Each pole of a 240 V, 30 A busway switch has a sliding carrier that moves a bridge contact 25 mm and encloses its two arcs; 9,000 are needed a year. It runs in a guide 26.5 x 32.5 mm at the deck, whose faces open by 0.5 degrees each toward a mouth 48 mm above, and at ON it must clear the 2 mm thick conductors on the deck, while the bridge's back, 14 mm wide, is screwed on 38 mm above it. Inside it stand two contact prongs, 17 mm over their outer faces and 25 mm high, with a post 19 mm wide and 31 mm high between them; an earthed steel hook, held by two screws 13 mm apart on the face 50 mm above the deck, drives it and pulls with up to 190 N if contacts weld.

This part must stand arcs, insulate and slide, so it is a deep cap of BMC, a thermoset, open toward the deck. It is compression-moulded with 0.5 degrees of draft and no undercuts.

Outside it is 26 x 32 mm at the rim and 44 mm long. At ON the rim stops 6 mm above the deck. At OFF it is level with the top of the post, so the two arcs stay parted, and 17 mm of the head is still in its guide.

The cavity is 21 x 22 mm. That leaves about 2 mm outside each prong and 1.5 mm at each end of the post, with walls of 2.5 mm and, toward the next poles, 5 mm.

A seat 2 mm deep and 14.2 mm wide keeps the 14 mm bridge square on its one screw. The roof is 12 mm thick because it takes screws from both sides. The bridge's hole is 9.3 mm deep, so 2.7 mm of solid moulding parts it from the earthed hook. That needs a voltage test.

The model, in FreeCAD:

```python
"""Head. An arc chamber, open toward the base; rim at z = 0."""

from math import radians, tan
import FreeCAD as App
import Part
from FreeCAD import Vector

PLAY = 0.2
DRAFT = 0.5
HEAD = (26, 32, 44)
HEAD_WALL = (2.5, 5)
HEAD_ROOF = 12
PRONG_W = 14
BRIDGE_W = 12.4
BRIDGE_KEY = 2
HOOK_SCREWS = [(-6.5, 5), (6.5, 5)]
SMALL_PILOT = 2.9


def rounded_rectangle(width, length, radius, z):
    """A centred rectangle with round corners, as a wire at height z."""
    x, y = width / 2 - radius, length / 2 - radius
    centres = [Vector(x, y, z), Vector(-x, y, z), Vector(-x, -y, z), Vector(x, -y, z)]
    outward = [Vector(radius, 0, 0), Vector(0, radius, 0), Vector(-radius, 0, 0), Vector(0, -radius, 0)]
    edges = []
    for i in range(4):
        j = (i + 1) % 4
        edges.append(Part.makeCircle(radius, centres[i], Vector(0, 0, 1), 90 * i, 90 * (i + 1)))
        edges.append(Part.makeLine(centres[i] + outward[j], centres[j] + outward[j]))
    return Part.Wire(edges)


def drafted_block(width, length, radius, height):
    """A rounded block on z = 0 that narrows upward by the draft."""
    inset = height * tan(radians(DRAFT))
    bottom = rounded_rectangle(width, length, radius, 0)
    top = rounded_rectangle(width - 2 * inset, length - 2 * inset, radius - inset, height)
    return Part.makeLoft([bottom, top], True, True)


def pilot(d, depth, mouth, direction):
    """A moulded blind hole for a tapping screw."""
    return Part.makeCone(d / 2, d / 2 - depth * tan(radians(DRAFT + 0.1)), depth, mouth, direction)


head = drafted_block(HEAD[0], HEAD[1], 3, HEAD[2])
head = head.cut(drafted_block(HEAD[0] - 2 * HEAD_WALL[0], HEAD[1] - 2 * HEAD_WALL[1], 1.5,
                              HEAD[2] - HEAD_ROOF - BRIDGE_KEY))
seat_x, seat_y = BRIDGE_W + 2, PRONG_W + PLAY
head = head.cut(Part.makeBox(seat_x, seat_y, HEAD[2] - HEAD_ROOF,
                             Vector(-seat_x / 2, -seat_y / 2, 0)))     # a seat that keeps the bridge square
head = head.cut(pilot(SMALL_PILOT, 9.3, Vector(0, 0, HEAD[2] - HEAD_ROOF), Vector(0, 0, 1)))
for x, y in HOOK_SCREWS:
    head = head.cut(pilot(SMALL_PILOT, 8.6, Vector(x, y, HEAD[2]), Vector(0, 0, -1)))

result = head
Part.show(result)
```
